- Job: carries the four gearmotors of a small robot and ties them to the deck above. Datum: plate centre, x along the axles, y along travel.
- Motor clamps sit at (±15.7, ±24). Each has two M2 screws at ±9.3 mm in y from its centre, and two 1.5 mm locating pegs, 0.8 mm long, at ±12.3 mm.
- Spacers with M3 threads stand at (0, ±40) and (±16, 0). Users tie leads down at (±16, ±40).
- Motor tails end about 5.5 mm either side of x = 0, on the lines y = ±24. Their leads must pass through the plate there.
- Tyres' inner faces are at x = ±26.5.
- Load: 12.5 N up at each wheel, at (±35.8, ±24), when a hand leans on the robot.
- Indoors, wiped with alcohol, sometimes dropped. The whole robot must stay light.
- 3,000 a year.

The plate needs accurate holes, room for leads and enough stiffness for a leaning hand. Everything lies in one plane, so I laser cut it from flat stainless 304, then tumble and passivate it. Alcohol doesn't harm it, and a fall dents it rather than cracking it.

At 46 mm wide it stays 3.5 mm clear of each tyre. It is 90 mm long, which leaves 3.25 mm of metal beyond the end spacer holes.

Two 10 × 20 mm windows with R3 corners lie between the motor tails. With the 10 mm centre hole and the end spacer holes, they leave 33 mm of metal on the midline. If the end spacers carry everything, the average stress in 1 mm sheet is 25 × 35.8 / (33 / 6) = 163 MPa, below the yield of about 205 MPa. Sheet of 0.8 mm would see 254 MPa and bend for good.

The M2 screw holes are 2.4 mm for easy entry. Peg holes are 1.6 mm, because they set the axle's angle. The web between the two is 1 mm, as thick as the sheet.

The part in build123d (millimetres):

```python
"""Motor plate."""

from build123d import *

SHEET = 1
PLATE_WIDTH = 46
PLATE_LENGTH = 90
PLATE_CORNER = 3
CENTRE_HOLE = 10
WINDOW_WIDTH, WINDOW_LENGTH, WINDOW_CORNER = 10, 20, 3
WINDOW_Y = 23
M3_HOLE = 3.5
M2_HOLE = 2.4
HOLE_X, HOLE_Y = 16, 40
WHEELBASE = 48
BOLT_X, BOLT_SPAN = 15.7, 18.6
PEG_HOLE = 1.6
PEG_SPAN = 24.6
STANDOFF_PLACES = [(0, -HOLE_Y), (HOLE_X, 0), (0, HOLE_Y), (-HOLE_X, 0)]


def plate_outline(width):
    """The plate's outline, with windows for the leads, the centre hole, standoff holes and spare holes."""
    with BuildSketch() as outline:
        RectangleRounded(width, PLATE_LENGTH, PLATE_CORNER)
        Circle(CENTRE_HOLE / 2, mode=Mode.SUBTRACT)
        with GridLocations(0, 2 * WINDOW_Y, 1, 2):
            RectangleRounded(WINDOW_WIDTH, WINDOW_LENGTH, WINDOW_CORNER, mode=Mode.SUBTRACT)
        with Locations(*STANDOFF_PLACES):
            Circle(M3_HOLE / 2, mode=Mode.SUBTRACT)
        with GridLocations(2 * HOLE_X, 2 * HOLE_Y, 2, 2):
            Circle(M3_HOLE / 2, mode=Mode.SUBTRACT)
    return outline.sketch


with BuildPart() as plate:
    extrude(plate_outline(PLATE_WIDTH), SHEET)
    with GridLocations(2 * BOLT_X, WHEELBASE, 2, 2):
        with GridLocations(0, BOLT_SPAN, 1, 2):
            Hole(M2_HOLE / 2)
        with GridLocations(0, PEG_SPAN, 1, 2):
            Hole(PEG_HOLE / 2)

result = plate.part
```
